The last link of a 3 kg robot arm carries the tool and houses its electronics; it sees up to 36 N m, in oil mist. With the joint's edge as datum, a 62 mm spigot reaches from 1.5 to 10.5 mm down, with eight radial M3 screws (first at 22.5°) and a 3 mm pin at 0°, all at 6 mm, under a 10 mm rubber band. The tool face lies 41.5 mm down and follows ISO 9409-1-50-4-M6, dowel at 0°. Inside goes a 56 mm circuit board on three 5 mm M3 pillars at radius 22 mm (30, 110, 250°). An M10 x 0.75 socket at 0° and two M8 x 0.75 buttons at 135 and 225° enter from the side 17.5 mm down, seat at radius 35 mm and reach 8 mm inward. 600 a year.

Almost every surface is round and the tool's pilot must run true to the joint, so I turn the flange from 6061-T6 bar and drill it.

It is a cup, 72 mm across, with a 62 mm bore that takes the spigot and leaves room for the board. The 5 mm wall gives the socket and buttons 4 mm of thread behind their 1 mm deep seats.

The floor is 12 mm thick under the tool's bolt circle and 6 mm over the 31.5 mm recess. The thick ring holds M6 threads 8 mm deep without breaking through. At 36 N m of tilt each screw takes about 0.5 kN. The pillars' blind threads stand in the same ring, between the M6 holes, so oil has no way in through the floor.

The model, in CadQuery:

```python
"""Tool flange."""

import math
import cadquery as cq

FLANGE_DISTANCE = 105  # J5 to the tool face
LEAD = 0.4  # lead-in chamfers
BAND_WIDTH = 10
NECK_STEP = 1.4
SOCKET_STEP = 5
COLLAR = 1.5
SCREW_RING = 6  # the radial screws, from the band's edge
PITCH = {3: 0.5, 6: 1}

R = 36  # skin
OUT = 63.5  # front face to the branch's axis
RING_SCREWS = 8

TOOL_FACE = OUT - FLANGE_DISTANCE
TOOL_SPIGOT, TOOL_RECESS, TOOL_PCD, TOOL_STEP = 63, 31.5, 50, 6  # ISO 9409-1-50-4-M6
TOOL_FLOOR = -29.5
TOOL_PILLAR_R = 22
TOOL_PILLAR_ANGLES = (30, 110, 250)
PORT_HEIGHT, PORT_SEAT, SOCKET_ANGLE, BUTTON_ANGLES = -17.5, 35, 0, (135, 225)


def polar(r, angle, z=0):
    return cq.Vector(r * math.cos(math.radians(angle)), r * math.sin(math.radians(angle)), z)


def spaced(count, first=0):
    return [first + k * 360 / count for k in range(count)]


def radial(r, angle, z):
    """A workplane on the side, facing outward."""
    return cq.Workplane(cq.Plane(origin=polar(r, angle, z), xDir=(0, 0, 1), normal=polar(1, angle)))


step = TOOL_FACE + TOOL_STEP
neck_r, socket_r = R - NECK_STEP, R - SOCKET_STEP

part = (
    cq.Workplane("YZ")
    .polyline([
        (0, step),
        (TOOL_RECESS / 2, step),
        (TOOL_RECESS / 2, TOOL_FACE + LEAD),
        (TOOL_RECESS / 2 + LEAD, TOOL_FACE),
        (TOOL_SPIGOT / 2 - LEAD, TOOL_FACE),
        (TOOL_SPIGOT / 2, TOOL_FACE + LEAD),
        (TOOL_SPIGOT / 2, step),
        (R - 1.5, step),
        (R, step + 1.5),
        (R, -BAND_WIDTH - 1.1),
        (R - 1.1, -BAND_WIDTH),
        (neck_r, -BAND_WIDTH),
        (neck_r, -COLLAR),
        (socket_r + LEAD, -COLLAR),
        (socket_r, -COLLAR - LEAD),
        (socket_r, TOOL_FLOOR),
        (0, TOOL_FLOOR),
    ])
    .close()
    .revolve(360, (0, 0), (0, 1))
)

# In the tool face: four threads and a dowel hole, each with its deeper pilot
face = cq.Workplane(cq.Plane(origin=(0, 0, TOOL_FACE), xDir=(1, 0, 0), normal=(0, 0, -1)))
part = (
    part.copyWorkplane(face)
    .polarArray(TOOL_PCD / 2, 45, 360, 4)
    .cboreHole(6 - PITCH[6], 6, 8, 8 + 1.6)
)
part = (
    part.copyWorkplane(face)
    .pushPoints([(TOOL_PCD / 2, 0)])
    .cboreHole(6 - 0.2, 6, 7, 7 + 1.6)
)

# In the floor
part = (
    part.copyWorkplane(cq.Workplane("XY", origin=(0, 0, TOOL_FLOOR)))
    .pushPoints([polar(TOOL_PILLAR_R, angle).toTuple()[:2] for angle in TOOL_PILLAR_ANGLES])
    .cboreHole(3 - PITCH[3], 3, 7, 7 + 1.6)
)

# In the side for the socket and the two buttons
for angle, thread in ((SOCKET_ANGLE, 10), *((angle, 8) for angle in BUTTON_ANGLES)):
    seat = R - PORT_SEAT
    part = part.copyWorkplane(radial(R, angle, PORT_HEIGHT)).cboreHole(thread, 13.5, seat, seat + 4.5)

# In the neck
neck_depth = SOCKET_STEP - NECK_STEP + 0.2
for angle in spaced(RING_SCREWS, 180 / RING_SCREWS):
    part = part.copyWorkplane(radial(neck_r, angle, -SCREW_RING)).cskHole(3.2, 7.1, 90, neck_depth)
part = part.copyWorkplane(radial(neck_r, 0, -SCREW_RING)).hole(3, neck_depth)

result = part
```
